Two soft wing covers meet over the back of a toy robot, and this cross rib holds up their front half. Its centre is at x = 21; y is measured from the centre line and z from the floor, in mm.

- The covers' inner face has a radius of 98.5 about an axis 14 beyond the centre line. It lies at z = 82.5 in the middle and slopes 6 degrees along the body.
- The covers are 1.5 thick, with slots 7 long at y = ±28 and ±53.
- Base: top at z = 47, 3 thick, edge at y = ±41.5, mortises 5.3 x 3.3 at y = ±35.
- A spine, 3 thick, crosses at y = 0, slotted from below by 17.6, and is screwed down to the base.
- Rails, 3 thick, cross at y = ±15.5 and sink in by 5.
- Three 1 mm leads a side run along the base at y = 7 to 10.
- The robot, 4 N, may be lifted by its covers.
- 1,500 a year; built by hand without glue.

Everything this rib meets lies in one plane, so it is a flat piece of laser-cut 3 mm MDF. Its top edge is the covers' curve, out to y = ±57.5, which is 4.5 mm past the middle of the outer slots.

Four barbed tabs stand square to that curve. They are 7 mm wide and 8.6 over the barbs, so the slots stretch over them, and the barbs squeeze the cover by 0.4 mm. That replaces glue.

Two tenons, 5 mm wide and 2.7 long, locate the rib in the base. A half lap from above takes the spine, which keeps the rib upright and, being screwed to the base, holds it down when the robot is lifted by its covers; its mouth is flared by 0.8 mm to guide it in. Notches 3.3 mm wide take the rails. Two round-topped ways, 7 mm wide and 6 high, let the leads through. Outside the base the lower edge rises to z = 50.

The part in build123d (millimetres):

```python
"""Wing rib."""

import math
from typing import NamedTuple
from build123d import *

SHEET = 3  # MDF
FOAM = 1.5  # EVA
PLAY = 0.3  # of a tenon in its mortise
LEAD_IN = 0.8  # of tenons and half laps
BASE_Z = 44  # its underside
DECK = BASE_Z + SHEET
BASE_HALF = 41.5
TENON_W, TENON_L = 5, SHEET - PLAY  # no tenon stands proud
REAR_RIB_X, WING_RIB_X, THORAX_RIB_X, HEAD_RIB_X = -13.5, 21, 40, 62
RIB_TENONS = {REAR_RIB_X: 30, WING_RIB_X: 35, THORAX_RIB_X: 35, HEAD_RIB_X: 22}  # their y
WAY_Y, WAY_W, WAY_H = 8.5, 7, 6  # cable ways through the ribs
RAIL_Y = 15.5
LAP = 5  # half lap of rail and rib
TAB_W, TAB_HEAD, BARB = 7, 2.6, 0.8  # the foam's slots have no play, and stretch over the barbs
PINCH = 0.4  # the barbs squeeze the foam onto its seat
WING_TAB_Y = 28
SIDE_TAB_Y = 53
RIB_PAST_TAB = 4.5  # the arch runs on past its last tab


class Roll(NamedTuple):
    """The cylinder that a cover's outer face follows. It crosses the centre plane at (x, z), rises forward by pitch degrees, and has its axis at y."""

    x: float
    z: float
    radius: float
    pitch: float
    y: float = 0

    @property
    def plane(self):
        return Plane((self.x, 0, self.z), x_dir=(cos(self.pitch), 0, sin(self.pitch)), z_dir=(-sin(self.pitch), 0, cos(self.pitch)))

    @property
    def drop(self):
        return math.sqrt(self.radius**2 - self.y**2)

    def height(self, x, y, depth=FOAM):
        rise = math.sqrt((self.radius - depth) ** 2 - (y - self.y) ** 2) - self.drop
        return self.z + (x - self.x) * tan(self.pitch) + rise / cos(self.pitch)

    def normal(self, y):
        across = (y - self.y) / (self.radius - FOAM / 2)
        return self.plane.y_dir * across + self.plane.z_dir * math.sqrt(1 - across**2)


WING = Roll(x=WING_RIB_X, z=84, radius=100, pitch=6, y=-14)
SIDES = (1, -1)


def cos(degrees):
    return math.cos(math.radians(degrees))


def sin(degrees):
    return math.sin(math.radians(degrees))


def tan(degrees):
    return math.tan(math.radians(degrees))


def outline(points):
    """A closed outline; a point with a third number is reached by an arc of that radius, which bulges left if it is positive."""
    with BuildSketch() as sketch:
        with BuildLine():
            for start, end in zip(points, points[1:] + points[:1]):
                if len(end) == 3:
                    RadiusArc(start[:2], end[:2], end[2])
                else:
                    Line(start[:2], end)
        make_face()
    return sketch.sketch


def both_sides(points):
    """The whole of an outline whose half, from centre line to centre line, is given."""
    back = [(a[0], -a[1], *b[2:]) for a, b in zip(points[-2::-1], points[:0:-1])]
    return [back[-1], *points[1:], *back[:-1]]


def tab(lean=0):
    """A barbed tab that stands on the x axis and passes foam which leans across it."""
    neck = FOAM / cos(lean) + SHEET * tan(lean) - PINCH
    with BuildSketch() as sketch:
        with BuildLine():
            Polyline((0, -2), (TAB_W / 2, -2), (TAB_W / 2, neck), (TAB_W / 2 + BARB, neck), (TAB_W / 2 - BARB, neck + TAB_HEAD), (0, neck + TAB_HEAD))
            mirror(about=Plane.YZ)
        make_face()
        fillet(sketch.vertices().group_by(Axis.Y)[-1].filter_by(lambda v: abs(v.X) > 1), 1.5)
    return sketch.sketch


def tenon(width=TENON_W):
    """Points to +y from a shoulder on the x axis."""
    with BuildSketch() as sketch:
        with Locations((0, -FOAM)):
            Rectangle(width, FOAM + TENON_L, align=(Align.CENTER, Align.MIN))
        chamfer(sketch.vertices().group_by(Axis.Y)[-1], LEAD_IN)
    return sketch.sketch


def half_lap(depth):
    """Runs to +y from its mouth on the x axis."""
    half, mouth = (SHEET + PLAY) / 2, (SHEET + PLAY) / 2 + LEAD_IN
    return outline(both_sides([(depth, 0), (depth, half), (LEAD_IN, half), (0, mouth), (-1, mouth), (-1, 0)])).rotate(Axis.Z, 90)


def rib_top(roll, x, y):
    """Where a rib at x meets its cover."""
    return min(roll.height(x + side * SHEET / 2, y) for side in SIDES) - 0.03


def spine_lap(roll, x):
    """The spine and the rib at x are each slotted through half of that rib's height."""
    return (rib_top(roll, x, 0) - DECK) / 2


def rib(roll, x, end, flank, tabs, seat=None, lapped=False):
    """A cross rib, lying flat, with the robot's y as its x and the height as its y. Its top follows roll out to end; flank leads from there to the base."""
    with BuildPart() as part:
        with BuildSketch():
            with BuildLine():
                crown = ThreePointArc(*[(y, rib_top(roll, x, y)) for y in (0, end / 2, end)])
                Polyline(crown @ 1, *flank, (0, DECK), crown @ 0)
            make_face()
            for y in tabs:
                normal = roll.normal(y)
                with Locations(Pos(y, rib_top(roll, x, y)) * Rot(Z=-math.degrees(math.atan2(normal.Y, normal.Z)))):
                    add(tab(math.degrees(math.asin(abs(normal.X)))))
            if seat:
                with Locations(Pos(seat[:2]) * Rot(Z=-seat[2])):
                    add(tab())
            with Locations(Pos(RIB_TENONS[x], DECK) * Rot(Z=180)):
                add(tenon())
            with Locations((WAY_Y, DECK)):
                SlotOverall(2 * WAY_H, WAY_W, rotation=90, mode=Mode.SUBTRACT)
            if lapped:
                with Locations((RAIL_Y, lap_floor(x))):
                    Rectangle(SHEET + PLAY, 2 * LAP, align=(Align.CENTER, Align.MIN), mode=Mode.SUBTRACT)
            mirror(about=Plane.YZ)
            with Locations(Pos(0, rib_top(roll, x, 0)) * Rot(Z=180)):
                add(half_lap(spine_lap(roll, x)), mode=Mode.SUBTRACT)
        extrude(amount=SHEET)
    return part.part


def lap_floor(x):
    return rib_top(WING, x, RAIL_Y) - LAP


def across(x):
    return Location(Plane.YZ.offset(x - SHEET / 2))


end = SIDE_TAB_Y + RIB_PAST_TAB

result = rib(WING, WING_RIB_X, end, [(end - 3, DECK + 3), (BASE_HALF, DECK)], (WING_TAB_Y, SIDE_TAB_Y), lapped=True)
```
